Keep rain and hose water out of a robot's battery bay. The bay opens upward through the hull's deck: 204 × 90 mm, with 7 mm corner radii. Round the opening the deck is sunk 1.35 mm over a width of 4 mm, open toward the bay. A 3 mm aluminium lid, 230 × 120, is pulled down flat on the deck by four M4 screws at the corners of a 170 × 108 rectangle, so the gap over the sunken edge is always 1.35 mm.

The seal stays on the deck when the lid comes off. A battery of 200 × 86 mm is lifted past it often and mustn't catch it. Expect frost to -20 °C. One per robot, 30 robots a year.

The lid meets the deck metal on metal, so the gap is set and only the seal's thickness is open. A thin lid with four screws can't press hard between them. Soft closed-cell foam needs little force, and doesn't soak up water where it is cut.

I make it 2 mm thick. Squeezed to 1.35 it gives up a third of its height, which leaves some reserve if the lid bows.

It is one closed frame, cut from sheet, so there is no joint to leak. Its inner edge follows the 204 × 90 opening and stays 2 mm clear of the battery. It is 3.8 mm wide, which leaves 0.2 mm to the step for the foam to spread. An adhesive backing holds it to the deck.

The model, in CadQuery:

```python
"""Hatch gasket. Its underside lies on z = 0; the origin is the middle of the robot's hull, 105 mm ahead of the bay's centre."""

import cadquery as cq


def slab(width, depth, radius, z0, z1, centre=(0, 0)):
    """A rounded rectangle, raised from z0 to z1."""
    return (
        cq.Workplane("XY", origin=(centre[0], centre[1], z0))
        .rect(width, depth)
        .extrude(z1 - z0)
        .edges("|Z")
        .fillet(radius)
    )


BATTERY = (200, 86, 108)
BATTERY_Y = -105
HATCH_GASKET_W = 4
HATCH_GASKET_T = 2


def battery_opening(z0, z1, margin=0):
    return slab(BATTERY[0] + 4 + 2 * margin, BATTERY[1] + 4 + 2 * margin, 7 + margin, z0, z1, (0, BATTERY_Y))


gasket = battery_opening(0, HATCH_GASKET_T, HATCH_GASKET_W - 0.2).cut(battery_opening(0, HATCH_GASKET_T))

result = gasket
```
